Between a robot's tool flange and its glaze gun, this bracket must hold the gun so that it sprays at 40° to the flange's axis, and a gun that has been off for cleaning must return to the same aim. The flange has a 31.5 mm bore, 6 mm deep, four M6 threads on a 50 mm circle at 45° to the x axis, and a 6 mm pin that stands out 9.5 mm at x 25 mm. The gun weighs 0.9 kg, and its hoses drag with up to 50 N. Its body is 40 mm wide with edges rounded to 6 mm, which leaves a flat seat 28 mm wide, with two holes for M5 screws, 24 mm apart, on either side of the centreline. Two 4 mm dowels stand 4.5 mm out of it on the centreline, one 10 mm from the screws' line toward the gun's rear, the other 9 mm from it toward the nozzle. Everything gets wet with glaze. One per robot, 300 a year.

Aim matters here more than strength, so the bracket is one solid wedge, milled from 6061-T6, with no joint that could shift. The gun's face slopes at 50° to the foot, which gives the 40° to the axis. It is cut on an angle plate.

The foot is 64 × 52 mm and 10 mm thick, just more than the flange pin's height. A spigot 4 mm deep centres it in the flange, and a reamed hole over the pin sets its angle.

Two of the four M6 screws lie under the slope. They get pockets 11 mm wide that open through the gun's face, so the bracket goes on before the gun, and the gun must come off to release it.

One gun dowel fits a reamed hole and sets the position. The other stands in a slot along the centreline, so it sets only the direction and the dowels' spacing need not be exact. Two M5 threads, 10 mm deep, clamp the gun.

The part in CadQuery (millimetres):

```python
"""Gun bracket."""

import math
import cadquery as cq

DOWEL_SLOT = 2
TOOL_PCD = 50
TOOL_BORE = 31.5
TOOL_PIN = 6
BRACKET_W, BRACKET_FOOT, BRACKET_SPIGOT = 52, 10, 4
BRACKET_HEEL, BRACKET_TOE, GUN_TILT = (-32, 13), 12, 50
GUN_SCREWS, GUN_PINS, GUN_PIN = [(-6, -12), (-6, 12)], [(4, 0), (-15, 0)], (4, 10)  # the screws pass on each side of the needle; two dowels set the gun, and the second is the nearer to its nozzle
FIT = 0.03
PITCH = {3: 0.5, 4: 0.7, 5: 0.8, 6: 1, 8: 1.25, 10: 1.5, 12: 1.75, 16: 2}
CLEAR = {3: 3.4, 4: 4.5, 5: 5.5, 6: 6.6, 8: 9, 10: 11, 12: 13.5, 16: 18}
SLOT_PLAY = 0.04


def sin(degrees):
    return math.sin(math.radians(degrees))


def cos(degrees):
    return math.cos(math.radians(degrees))


def ring(pcd, count, start=0, about=(0, 0)):
    return [(about[0] + pcd / 2 * cos(start + 360 * k / count), about[1] + pcd / 2 * sin(start + 360 * k / count)) for k in range(count)]


def stepped_holes(plane, spots, d, depth, drill, drilled):
    """Holes of one diameter over a deeper drilled core with a conical tip."""
    r, core = d / 2, drill / 2
    profile = [(0, 0), (r, 0), (r, -depth), (core, -depth), (core, -drilled), (0, -drilled - 0.6 * core)]
    tool = cq.Workplane("XZ").polyline(profile).close().revolve(360, (0, 0), (0, 1)).val()
    return cq.Workplane(plane).pushPoints(spots).eachpoint(lambda place: tool.moved(place), useLocalCoordinates=True)


TOOL_THREADS = ring(TOOL_PCD, 4, 45)
GUN_FACE = cq.Plane(
    origin=(BRACKET_HEEL[0] + 36 * cos(GUN_TILT), 0, BRACKET_HEEL[1] + 36 * sin(GUN_TILT)),
    xDir=(-cos(GUN_TILT), 0, -sin(GUN_TILT)),
    normal=(-sin(GUN_TILT), 0, cos(GUN_TILT)),
)
BRACKET_TOP = BRACKET_HEEL[1] + (BRACKET_TOE - 7 - BRACKET_HEEL[0]) * sin(GUN_TILT) / cos(GUN_TILT)
BRACKET_PROFILE = [(BRACKET_HEEL[0], 0), (-BRACKET_HEEL[0], 0), (-BRACKET_HEEL[0], BRACKET_FOOT), (BRACKET_TOE, BRACKET_FOOT), (BRACKET_TOE, BRACKET_TOP), (BRACKET_TOE - 7, BRACKET_TOP), BRACKET_HEEL]

# screws, head seats and pin of the foot
screws = cq.Workplane("XY").pushPoints(TOOL_THREADS).circle(CLEAR[6] / 2).extrude(BRACKET_FOOT)
head_seats = (
    cq.Workplane("XY", origin=(0, 0, BRACKET_FOOT))
    .pushPoints([s for s in TOOL_THREADS if s[0] < 0])
    .circle(11 / 2)
    .extrude(30)
)
pin = cq.Workplane("XY").center(TOOL_PCD / 2, 0).circle(TOOL_PIN / 2).extrude(BRACKET_FOOT)

# tapped holes, dowel hole and dowel slot of the gun face
gun_screws = stepped_holes(GUN_FACE, GUN_SCREWS, 5, 10, 5 - PITCH[5], 10 + 3 * PITCH[5])
gun_pin = stepped_holes(GUN_FACE, GUN_PINS[:1], GUN_PIN[0], 6, GUN_PIN[0] - 0.25, 6 + 2)
slot_width = GUN_PIN[0] + SLOT_PLAY
rear_gun_pin = (
    cq.Workplane(GUN_FACE)
    .pushPoints(GUN_PINS[1:])
    .slot2D(DOWEL_SLOT + slot_width, slot_width)
    .extrude(-6)
)
core = (GUN_PIN[0] - 0.5) / 2
slot_drill = (
    cq.Workplane("XZ")
    .polyline([(0, 0), (core, 0), (core, -6), (0, -6 - 0.6 * core)])
    .close()
    .revolve(360, (0, 0), (0, 1))
    .val()
)
rear_gun_drill = (
    cq.Workplane(GUN_FACE)
    .pushPoints(GUN_PINS[1:])
    .eachpoint(lambda place: slot_drill.moved(place), useLocalCoordinates=True)
)

bracket = (
    cq.Workplane("XZ")
    .polyline(BRACKET_PROFILE)
    .close()
    .extrude(BRACKET_W / 2, both=True)
    .union(cq.Workplane("XY").circle((TOOL_BORE - FIT) / 2).extrude(-BRACKET_SPIGOT))
    .cut(screws)
    .cut(head_seats)
    .cut(pin)
    .cut(gun_screws)
    .cut(gun_pin)
    .cut(rear_gun_pin)
    .cut(rear_gun_drill)
)

result = bracket
```
